- Closes the rear of a flooded thruster motor and smooths the jet behind it.
- Datum: the motor base's rear face, 30 across; z rearward, in mm.
- On that face: a pilot 11.2 across and 1 high; two 1.75 holes, 7 deep, for 2.2 thread-forming screws, 10 either side of the axis.
- Turning inside: a collar 10 across from z 1.8 to 6.8; the shaft ends at z 7.3. The plain bearing beside the collar runs in water and needs a supply of it.
- Cable: 5 across, leaves the face parallel to the axis, 10 from it, at right angles to the screws. It is spliced for good, so this part must slide back along it for service.
- Room: an opening 36 wide that ends at z 37.
- Pool water. Quantity: four a year.

A streamlined shape with a stepped inside and holes in three directions suits sintered nylon; PA12 needs no tool and doesn't corrode.

The outside is half an ellipsoid, 30 mm across at the base and 32 mm long, which leaves 5 mm before the end of the opening. The inside is bored 11.5 mm and 8.8 mm deep. It centres on the pilot with 0.15 mm of play all round and clears the turning collar by 0.75 mm.

The cable's hole is 5.4 mm, so the cone slides on the jacket. The two screw heads sit 4 mm above the base in wells of the same width. Near the tip these three holes would break out through a feather edge. From z 14, where their wall is down to 0.8 mm, they are cut open to the outside instead.

Two 3 mm cross holes at z 3.3 bring water to the bearing.

The part in FreeCAD (millimetres):

```python
"""Tail cone. Z runs rearward, and the motor base's rear face, the brief's datum, lies at z 42 here."""

import math

import FreeCAD as App
import Part
from FreeCAD import Vector

SIDES = (-1, 1)  # the two screws, either side of the axis
CLEAR = {2: 2.4, 2.2: 2.5, 2.5: 2.9, 2.9: 3.2, 3: 3.4, 4: 4.5, 5: 5.5}
BASE_D = 30
BASE_Z = (30, 42)
BASE_PILOT_D = 11.2
THRUST_Z = 43.8
THRUST_L = 5
FLUSH_D = 3
FLUSH_ANGLES = (135, 225)
LEAD_R = 10
THRUSTER_CABLE = 5
CONE_SCREW_R = 10
CONE_SEAT_Z = 46
CONE_HOLE, CONE_LIP = THRUSTER_CABLE + 0.4, 0.8  # the holes for lead and screws open outward where their wall runs this thin
TAIL_Z = 74


def polar(r, angle):
    return Vector(r * math.cos(math.radians(angle)), r * math.sin(math.radians(angle)), 0)


SHAFT_END = THRUST_Z + THRUST_L + 0.5


def motor_cone(tip):
    """The lead's cut end goes through it before the splice is made; for service it slides back along the lead."""
    outline = Part.makePolygon([
        Vector(0, 0, tip),
        Vector(0, 0, SHAFT_END + 1.5),
        Vector(BASE_PILOT_D / 2 + 0.15, 0, SHAFT_END + 1.5),
        Vector(BASE_PILOT_D / 2 + 0.15, 0, BASE_Z[1]),
        Vector(BASE_D / 2, 0, BASE_Z[1]),
    ])
    ellipse = Part.Ellipse(Vector(0, 0, tip), Vector(BASE_D / 2, 0, BASE_Z[1]), Vector(0, 0, BASE_Z[1]))
    arc = ellipse.toShape(0, math.pi / 2)
    profile = Part.Face(Part.Wire(outline.Edges + [arc]))
    cone = profile.revolve(Vector(0, 0, 0), Vector(0, 0, 1), 360)

    cone = cone.cut(Part.makeCylinder(CONE_HOLE / 2, tip, Vector(LEAD_R, 0, BASE_Z[1])))
    for s in SIDES:
        seat = Vector(0, s * CONE_SCREW_R, CONE_SEAT_Z)
        cone = cone.cut(Part.makeCylinder(CONE_HOLE / 2, tip, seat))
        cone = cone.cut(Part.makeCylinder(CLEAR[2.2] / 2, 5, seat, Vector(0, 0, -1)))

    lip = BASE_Z[1] + (tip - BASE_Z[1]) * math.sqrt(1 - ((LEAD_R + CONE_HOLE / 2 + CONE_LIP) / (BASE_D / 2)) ** 2)
    slot = Part.makeBox(BASE_D, CONE_HOLE, tip, Vector(LEAD_R, -CONE_HOLE / 2, lip))
    for angle in (-90, 0, 90):
        cone = cone.cut(slot.rotated(Vector(0, 0, 0), Vector(0, 0, 1), angle))

    for angle in FLUSH_ANGLES:
        cone = cone.cut(Part.makeCylinder(FLUSH_D / 2, BASE_D, Vector(0, 0, THRUST_Z + FLUSH_D / 2), polar(1, angle)))
    return cone.removeSplitter()


def make_tail_cone():
    return motor_cone(TAIL_Z)


result = make_tail_cone()
Part.show(result)
```
